Top cover of a toy quadcopter's body, arms and motor pods. Datum: craft centre, seam plane; heights are above the seam.

- Lower shell: meets it on the seam. Eight 1.4 mm tapping screws come from below, on the four diagonals at 52 and 84.5 mm, reaching 3.8 mm up. Round each is a socket 3.05 mm wide, 0.9 mm deep, its floor on the seam.
- Rotor axes: 116.7 mm out on the diagonals. Bearing towers there are 5.7 mm across, 10.6 high.
- Carrier rings, 13 mm radius round each axis, top on the seam: hold them down.
- Motors: 8.5 mm across, 13.2 inboard of each axis; their leads reach 16.8 high.
- Guards: 2.7 mm thick yokes seated at 7, with a pocket 16.1 wide reaching 11.2 outboard; 1.4 mm screw at 13.9, down through this cover into a boss of the lower shell, 3 mm across and 1.5 high.
- Propellers sweep 67.5 mm radius, down to 19.8.
- Load: 30 N down on the centre. Motors need air.
- 100,000 a year.

The cover has to be light, stiff and reach all four pods, so I make it as one ABS moulding. A direct sprue in the middle of the crown feeds the four arms alike. The way to the pod's nose is 133 mm along the top and 7 mm down to the seam, and with a 0.9 mm wall this flow path is already 156 times the thickness, so I go no thinner.

Eight bosses, 2.9 mm at the tip, drop into the lower shell's sockets and line up the seam. Their 1.1 mm pilots are 5.5 mm deep, more than the screws reach.

Over each motor rises a hood to 17.8 mm, which covers the bent leads and stays 2 mm under the blades. In front of it a raised deck fills the guard's pocket and keeps the guard from turning on its single screw. A collar with a 6.5 mm bore clears the bearing tower by 0.4 mm. Two ribs in each pod end on the seam plane and hold the carrier's ring down. Slots in the arms' flanks and in the hoods let air through.

The model, in FreeCAD:

```python
"""Upper shell. z is the height over the floor on which the craft stands; the seam lies at z = 75."""

import math
import FreeCAD as App
import Part
from FreeCAD import Vector

ROTOR_SPACING = 165
ARM = ROTOR_SPACING / math.sqrt(2)
ARM_ANGLES = (225, 135, 45, 315)
DRAFT = 1
SLOPE = math.tan(math.radians(DRAFT))
PLAY = 0.1
PILOT_D = 1.1
CLEAR_D = 1.6
BOSS_D = 3
WALL = 0.9
SEAM, POD_TOP = 75, 82
BELLY = 61.5
WAIST = 35
FLANK_ARC, FLANK_LEAN = 60, 0.12  # each flank is this much of an ellipse, from the seam to its crease, and leans in for draft
STATIONS = [  # rim, crease
    ([WAIST / math.sqrt(2)] * 2, (19.5, 19.5)),
    ((32, 19.8), (28, 13.8)),
    ((42, 16.8), (40, 9.8)),
    ((55, 14.6), (54, 7.2)),
    ((70, 12.2), (70, 5.2)),
    ((84, 10.2), (84, 4.2)),
    ((94, 9.4), (94, 4.2)),
    ((101, 10.6), (102, 6.6)),
    ((108, 13.7), (109, 10.8)),
    ((116.5, 14.9), (117, 12.4)),
    ((124.5, 12.7), (124, 10.6)),
    ((130.6, 7), (129.8, 6)),
    ((133.6, 0), (132.6, 0)),
]
CROWN = [(0, 92.8), (13, 92.3), (25.4, 90.9)]  # radius, height
BACK = [(26, 90.3), (40, 88.4), (60, 85.6), (83, 83), (102, POD_TOP), (145, POD_TOP)]
DECK_TOP, DECK_NOSE, DECK_HALF, DECK_TAIL, DECK_CORNER = 84.7, 11.4, 8, -9, 3
COLLAR_D, COLLAR_BORE, COLLAR_TOP = 9, 6.5, 85.6
COWL = [(78, -17, 14.5, 8.4, 2), (82.5, -15.6, 10.2, 7.2, 2.1), (87.5, -14.2, 7.3, 6.2, 2.4), (92.8, -13.5, 5.6, 5.5, 2.8)]
COWL_FRONT, SLIT_X, SLIT_Y, SLIT_W, DECK_NOTCH_X = -10.2, -14.8, 4.8, 1.2, -4.5
CUP_R = 13.2
VENT_X, VENT_Y, VENT_PITCH, VENT_COUNT, VENT_SIZE, VENT_SLANT, VENT_SWEEP = 53.5, 11.2, 3.4, 4, (3.8, 1.4), 8, 9
SHELL_SCREWS = (52, 84.5)
NOSE_SCREW = 13.9
NOSE_BOSS_TOP = 76.5
RIB = 0.9
LEDGE_Y = 12.1


def place(x=0, y=0, angle=0):
    """A place in the plane, turned about z."""
    return App.Placement(Vector(x, y, 0), App.Rotation(Vector(0, 0, 1), angle))


ARMS = [place(angle=a) for a in ARM_ANGLES]
PODS = [arm * place(ARM) for arm in ARMS]
SHELL_SCREW_PLACES = [arm * place(x) for x in SHELL_SCREWS for arm in ARMS]


def pin(d, tip, root, slope=SLOPE):
    """A drafted boss or hole along z: d across at the height tip, wider toward the height root."""
    length = abs(root - tip)
    return Part.makeCone(d / 2, d / 2 + slope * length, length, Vector(0, 0, tip), Vector(0, 0, root - tip))


def bore(d, floor, mouth, lead=0.3):
    """A straight seat up along z, with a lead-in at its mouth."""
    seat = Part.makeCylinder(d / 2, floor - mouth - lead, Vector(0, 0, mouth + lead))
    return seat.fuse(Part.makeCone(d / 2 + lead * 0.6, d / 2, lead, Vector(0, 0, mouth)))


def wedge_between(first, second):
    """A loft between two level rectangles, each (x0, x1, y0, y1, z)."""
    wires = []
    for x0, x1, y0, y1, z in (first, second):
        corners = [(x0, y0), (x1, y0), (x1, y1), (x0, y1), (x0, y0)]
        wires.append(Part.makePolygon([Vector(x, y, z) for x, y in corners]))
    return Part.makeLoft(wires, True, True)


def block(x0, x1, y0, y1, tip, root, slope=SLOPE):
    """A drafted rib or pocket along z: of these sizes at the height tip, wider toward the height root."""
    more = slope * abs(root - tip)
    return wedge_between((x0, x1, y0, y1, tip), (x0 - more, x1 + more, y0 - more, y1 + more, root))


def at(places, *shapes):
    return [shape.transformed(p.toMatrix()) for p in places for shape in shapes]


def both_sides(shape):
    return [shape, shape.mirror(Vector(0, 0, 0), Vector(0, 1, 0))]


def height(profile, r):
    (r0, z0), (r1, z1) = next((pair for pair in zip(profile, profile[1:]) if r <= pair[1][0]), profile[-2:])
    return z0 + (z1 - z0) * (r - r0) / (r1 - r0)


def spline(points, start, end, steps):
    """A smooth cubic curve through points, with the derivatives start and end, and steps of its parameter between the points."""
    inner = range(1, len(points) - 1)
    slopes = [start] + [Vector(0, 0, 0) for i in inner] + [end]
    # Each pass at least halves what is left of the error
    for _ in range(60):
        for i in inner:
            h0, h1 = steps[i - 1], steps[i]
            pull = (points[i] - points[i - 1]) * (3 * h1 / h0) + (points[i + 1] - points[i]) * (3 * h0 / h1)
            slopes[i] = (pull - slopes[i - 1] * h1 - slopes[i + 1] * h0) * (0.5 / (h0 + h1))
    poles = [points[0], points[0] + slopes[0] * (steps[0] / 3)]
    for i in inner:
        h0, h1 = steps[i - 1], steps[i]
        near = points[i - 1] + slopes[i - 1] * (h0 / 3)
        far = points[i] - slopes[i] * (h0 / 3)
        poles.append(near + (far - near) * ((h0 + h1) / h0))
    poles += [points[-1] - slopes[-1] * (steps[-1] / 3), points[-1]]
    knots = [0.0]
    for step in steps:
        knots.append(knots[-1] + step)
    curve = Part.BSplineCurve()
    curve.buildFromPolesMultsKnots(poles, [4] + [1 for i in inner] + [4], knots, False, 3)
    return curve.toShape()


def flank_point(station, angle):
    """A point of the flank, at an angle along its ellipse."""
    rim, crease = Vector(*station[0]), Vector(*station[1])
    rise = math.sin(math.radians(angle)) / math.sin(math.radians(FLANK_ARC))
    run = (1 - math.cos(math.radians(angle))) / (1 - math.cos(math.radians(FLANK_ARC)))
    top = height(CROWN + BACK, crease.Length)
    return rim + (crease - rim) * (run + FLANK_LEAN * (rise - run)) + Vector(0, 0, SEAM + (top - SEAM) * rise)


def flank_ring(angle, depth, level=None):
    """Four curves, from nose to nose round the craft, at that angle of the flank and that depth under the skin."""
    points = [flank_point(s, angle) for s in STATIONS]
    before = [Vector(points[1].y, points[1].x, points[1].z), *points[:-1]]
    after = [*points[1:], Vector(points[-2].x, -points[-2].y, points[-2].z)]
    half = []
    for station, a, p, b in zip(STATIONS, before, points, after):
        up = flank_point(station, angle + 1) - p if angle else Vector(0, 0, 1)
        along = (b - p).normalize() + (p - a).normalize()
        p = p + along.cross(up).normalize() * depth
        half.append(Vector(p.x, p.y, level or p.z))
    steps = [math.dist(a[0], b[0]) for a, b in zip(STATIONS, STATIONS[1:])]
    edge = spline(half[::-1] + [Vector(p.y, p.x, p.z) for p in half[1:]], Vector(0, 1, 0), Vector(-1, 0, 0), steps[::-1] + steps)
    return [edge.rotated(Vector(0, 0, 0), Vector(0, 0, 1), a) for a in ARM_ANGLES]


def skin(depth=0):
    """Body, arms and pods above the seam: lofted flanks, closed by the turned back."""
    angles = [FLANK_ARC * k / 5 for k in range(7)]
    rings = [flank_ring(angle, depth) for angle in angles]
    lid = flank_ring(angles[-1], depth, SEAM + 30)
    flanks = [Part.makeLoft([Part.Wire([e]) for e in edges], False, False, False, 8) for edges in zip(*rings)]
    flanks += [Part.makeLoft([Part.Wire([a]), Part.Wire([b])], False, True) for a, b in zip(rings[-1], lid)]
    faces = [face for flank in flanks for face in flank.Faces]
    hull = Part.makeCompound(faces + [Part.Face(Part.Wire(rings[0])), Part.Face(Part.Wire(lid))])
    hull.sewShape()
    hull = Part.makeSolid(hull.Shells[0])

    crown, back = ([Vector(r, 0, z - depth) for r, z in line] for line in (CROWN, BACK))
    slope = Part.BSplineCurve()
    slope.interpolate(Points=back[:-1], InitialTangent=back[1] - back[0], FinalTangent=Vector(1, 0, 0))
    rest = Part.makePolygon([*back[-2:], Vector(back[-1].x, 0, BELLY), Vector(0, 0, BELLY), crown[0]])
    profile = Part.Wire([
        Part.Arc(*crown).toShape(),
        Part.LineSegment(crown[-1], back[0]).toShape(),
        slope.toShape(),
        *rest.Edges,
    ])
    body = Part.Face(profile).revolve(Vector(0, 0, 0), Vector(0, 0, 1), 360)
    return body.common(hull)


def shield(nose, half, tail, corner, z):
    """The pointed outline of a pod's deck."""
    def p(x, y):
        return Vector(x, y, z)

    # The flanks are arcs of radius r that start along x at (0, half) and would meet at the nose
    r = (nose ** 2 + half ** 2) / (2 * half)
    tip = math.sqrt((r - corner) ** 2 - (r - half) ** 2)  # centre of the rounded nose
    turn = math.atan2(tip, r - half)
    x1, y1 = r * math.sin(turn), half - r + r * math.cos(turn)
    xm, ym = r * math.sin(turn / 2), half - r + r * math.cos(turn / 2)
    bend = half / 2
    cut = bend * (1 - math.sqrt(0.5))
    outline = [
        Part.LineSegment(p(tail, -bend), p(tail, bend)),
        Part.Arc(p(tail, bend), p(tail + cut, half - cut), p(tail + bend, half)),
        Part.LineSegment(p(tail + bend, half), p(0, half)),
        Part.Arc(p(0, half), p(xm, ym), p(x1, y1)),
        Part.Arc(p(x1, y1), p(tip + corner, 0), p(x1, -y1)),
        Part.Arc(p(x1, -y1), p(xm, -ym), p(0, -half)),
        Part.LineSegment(p(0, -half), p(tail + bend, -half)),
        Part.Arc(p(tail + bend, -half), p(tail + cut, cut - half), p(tail, -bend)),
    ]
    return Part.Wire([curve.toShape() for curve in outline])


def oval(a, b, fullness):
    """An ellipse at a fullness of 2."""
    swell = lambda v: math.copysign(abs(round(v, 9)) ** (2 / fullness), v)
    turns = [math.radians(angle) for angle in range(0, 360, 45)]
    curve = Part.BSplineCurve()
    curve.interpolate(
        Points=[Vector(a * swell(math.cos(t)), b * swell(math.sin(t)), 0) for t in turns],
        PeriodicFlag=True,
        Parameters=[float(k) for k in range(len(turns) + 1)],
    )
    return Part.Wire([curve.toShape()])


def cowl(depth=0):
    """The hood over a motor and the deck round its rotor's shaft, at a depth under the skin."""
    deck = [shield(DECK_NOSE - inset, DECK_HALF - inset, DECK_TAIL + inset, DECK_CORNER - inset, z) for z, inset in ((POD_TOP - 2, depth), (DECK_TOP - depth, depth + PLAY))]
    ovals = [oval(a - depth, b - depth, fullness).translated(Vector(x, 0, z - depth)) for z, x, a, b, fullness in COWL]
    hood = Part.makeLoft(ovals, True, False, False, 8)
    if not depth:
        hood = hood.makeFillet(0.8, [e for e in hood.Edges if e.CenterOfMass.z > COWL[-1][0] - 0.01])
    return hood.fuse(Part.makeLoft(deck, True, True))


def cowl_openings():
    """The open front of a cowl, the slit in each of its sides, and the notch in each side of the deck."""
    top = COWL[-1][0] + 1
    front = wedge_between((COWL_FRONT + 0.4, -COLLAR_D / 2 - 1, -9, 9, DECK_TOP + PLAY), (COWL_FRONT, -COLLAR_D / 2 - 1, -9, 9, top))
    slit = block(SLIT_X - SLIT_W / 2, SLIT_X + SLIT_W / 2, SLIT_Y + 0.3, 9, DECK_TOP + 0.5, top, slope=2 * SLOPE)
    notch = block(DECK_NOTCH_X - SLIT_W / 2, DECK_NOTCH_X + SLIT_W / 2, DECK_HALF - 1.8, 9, POD_TOP + 0.6, DECK_TOP + PLAY / 2, slope=2 * SLOPE)
    return [front, *both_sides(slit), *both_sides(notch)]


def slot_outline(length, width, z):
    """A level slot along x, of these overall sizes."""
    r, c = width / 2, (length - width) / 2
    return Part.Wire([
        Part.LineSegment(Vector(-c, -r, z), Vector(c, -r, z)).toShape(),
        Part.Arc(Vector(c, -r, z), Vector(c + r, 0, z), Vector(c, r, z)).toShape(),
        Part.LineSegment(Vector(c, r, z), Vector(-c, r, z)).toShape(),
        Part.Arc(Vector(-c, r, z), Vector(-c - r, 0, z), Vector(-c, -r, z)).toShape(),
    ])


def vents():
    """Four slots in each flank of an arm."""
    length, width = VENT_SIZE[0] - 0.2, VENT_SIZE[1] - 0.2
    more = 2 * 12 * SLOPE
    slot = Part.makeLoft([slot_outline(length, width, SEAM + 2), slot_outline(length + more, width + more, SEAM + 14)], True, True)
    places = []
    for side in (1, -1):
        row = place(VENT_X, side * VENT_Y, -side * VENT_SWEEP)
        places += [row * place(VENT_PITCH * (k - (VENT_COUNT - 1) / 2), 0, side * (90 + VENT_SLANT)) for k in range(VENT_COUNT)]
    return at(places, slot)


def upper_openings():
    return at(PODS, *cowl_openings()) + at(ARMS, *vents())


high = CROWN[0][1]
nose = Vector(NOSE_SCREW, 0, 0)

room = skin(WALL)
room = room.multiFuse(at(PODS, cowl(WALL)))
room = room.cut(at(SHELL_SCREW_PLACES, pin(BOSS_D - PLAY, SEAM, high, SLOPE * 0.6)))
room = room.cut(at(PODS, pin(BOSS_D + 0.5, NOSE_BOSS_TOP, high).translated(nose)))
# Ribs that hold each carrier's ring down
room = room.cut(at(PODS, *both_sides(block(-RIB / 2, RIB / 2, LEDGE_Y - 0.5, CUP_R + 3, SEAM, POD_TOP))))

shell = skin()
shell = shell.multiFuse(at(PODS, cowl(), pin(COLLAR_D, COLLAR_TOP, DECK_TOP - WALL / 2)))
shell = shell.cut(room)
shell = shell.cut(upper_openings())
shell = shell.cut(at(PODS, pin(COLLAR_BORE, COLLAR_TOP + 1, POD_TOP), pin(CLEAR_D, DECK_TOP, SEAM + 1, SLOPE / 2).translated(nose)))
shell = shell.cut(at(SHELL_SCREW_PLACES, bore(PILOT_D, SEAM + 5.5, SEAM)))

result = shell.removeSplitter()
Part.show(result)
```
